- Shelf for the electronics in a drone's nose. Its underside lies 660 mm above the floor.
- Datum: the craft's centre at floor level; the nose points to −y.
- Fixed to a beam whose front face is at y = −185, by two M5 bolts at x = ±60, z = 700. From x = ±84 outward the frame's corners stand 4 mm in front of that face, to y = −189.
- Carries a circuit board, 92 × 56 mm, centred at (−58, −231), on 8 mm posts at ±42, ±24 mm from its middle.
- Carries two sealed modules: one at (24, −231) with M3 screws 29 mm fore and aft of its middle, one at (80, −231) with screws 26 mm fore and aft. Together 204 g.
- Holds the nose cover by four M4 screws at x = ±46, z = 676 and 692, on a face at y = −274.
- Below it, sensors leave no room for a spanner.
- 300 a year; vibration and damp.

The shelf needs an upright face at each end: one on the beam, one for the cover's screws. A single strip bent up twice gives both, and the flanges stiffen the shelf between them.

It is 2 mm 5052-H32, which bends without cracking and resists damp. Laser cutting and two bends need no tool of their own, which suits 300 a year.

No spanner reaches underneath, so the threads are pressed into the sheet. Holes of 4.2 mm take M3 clinch nuts and the board's posts, and 5.4 mm holes in the front flange take M4 clinch nuts. The beam bolts pass plain 5.5 mm holes in the rear flange.

The plan is 216 mm wide under the modules and narrows to 108 mm at the front flange, enough for the cover's screws. Behind y = −195 it is 144 mm wide, so the rear flange passes between the frame's corners, which stand 168 mm apart.

CAD program (OpenSCAD, mm):

```openscad
// Nose deck.

$fn = 96;
eps = 0.01;

FRAME_HALF = 185;
FRAME_TOP = 735;
UPPER_H = 70;
UPPER_Z = FRAME_TOP - UPPER_H / 2;
BOX_BOLT_X = 60;
DECK_Z = 660;
DECK_T = 2;
DECK_TO = 274;
NOSE_SCREWS = [for (x = [-46, 46], z = [676, 692]) [x, z]];
POWER_HOLES = [for (x = [-42, 42], y = [-24, 24]) [x, y]];
POWER_BOARD_AT = [-58, -231];
FLIGHT_AT = [24, -231];
FLIGHT_SCREW = 29;
RADIO_AT = [80, -231];
RADIO_SCREW = 26;
CLEAR_5 = 5.5;
CLINCH_3 = 4.2;  // a clinch nut's shank
CLINCH_4 = 5.4;

BOX_BOLTS = [for (x = [-BOX_BOLT_X, BOX_BOLT_X]) [x, UPPER_Z]];
DECK_STANDOFFS = [for (p = POWER_HOLES) POWER_BOARD_AT + p];
MODULE_SCREWS = [
    for (m = [[FLIGHT_AT, FLIGHT_SCREW], [RADIO_AT, RADIO_SCREW]], side = [1, -1])
        m[0] + [0, side * m[1]]
];

// A whole outline from its right half.
function both_sides(half) = concat(
    half,
    [for (i = [len(half) - 1 : -1 : 0]) [-half[i][0], half[i][1], half[i][2]]]
);

function xy(p) = [p[0], p[1]];
function unit(v) = v / norm(v);

// The arc of radius r that rounds corner p between its neighbours a and b.
function corner(a, p, b, r) =
    let (
        u = unit(a - p),
        v = unit(b - p),
        half = acos(u * v) / 2,
        centre = p + unit(u + v) * r / sin(half),
        from = p + u * r / tan(half) - centre,
        start = atan2(from[1], from[0]),
        turn = (180 - 2 * half) * sign(u[1] * v[0] - u[0] * v[1]),
        steps = max(2, ceil($fn * abs(turn) / 360))
    )
    [for (i = [0 : steps])
        let (angle = start + turn * i / steps)
        centre + r * [cos(angle), sin(angle)]];

// An outline through corners [u, v, radius].
module outline(points) {
    n = len(points);
    polygon([
        for (i = [0 : n - 1])
            let (p = points[i])
            each p[2] > 0
                ? corner(xy(points[(i + n - 1) % n]), xy(p), xy(points[(i + 1) % n]), p[2])
                : [xy(p)]
    ]);
}

// The section of the folded strip in y and z, with an inside bend radius of DECK_T.
module section() {
    outline([
        [-DECK_TO, 700, 0],
        [-DECK_TO, DECK_Z, 2 * DECK_T],
        [-FRAME_HALF, DECK_Z, 2 * DECK_T],
        [-FRAME_HALF, 712, 0],
        [-FRAME_HALF - DECK_T, 712, 0],
        [-FRAME_HALF - DECK_T, DECK_Z + DECK_T, DECK_T],
        [-DECK_TO + DECK_T, DECK_Z + DECK_T, DECK_T],
        [-DECK_TO + DECK_T, 700, 0]
    ]);
}

module plan() {
    outline(both_sides([
        [54, -DECK_TO - eps, 0],
        [54, -267, 1],
        [98, -265, 3],
        [108, -258, 3],
        [108, -195, 4],
        [72, -195, 2],
        [72, -FRAME_HALF + eps, 0]
    ]));
}

// Upright holes through the deck.
module holes(d, places) {
    for (at = places)
        translate([at[0], at[1], DECK_Z - eps])
            cylinder(d = d, h = DECK_T + 2 * eps);
}

// Holes at [x, z] through an upright flange whose low side is at y.
module flange_holes(d, places, y) {
    for (at = places)
        translate([at[0], y - eps, at[1]])
            rotate([-90, 0, 0])
                cylinder(d = d, h = DECK_T + 2 * eps);
}

difference() {
    intersection() {
        rotate([90, 0, 90])
            linear_extrude(height = 220, center = true)
                section();
        translate([0, 0, DECK_Z - eps])
            linear_extrude(height = 720 - DECK_Z + eps)
                plan();
    }
    holes(CLINCH_3, DECK_STANDOFFS);
    holes(CLINCH_3, MODULE_SCREWS);
    flange_holes(CLINCH_4, NOSE_SCREWS, -DECK_TO);
    flange_holes(CLEAR_5, BOX_BOLTS, -FRAME_HALF - DECK_T);
}
```
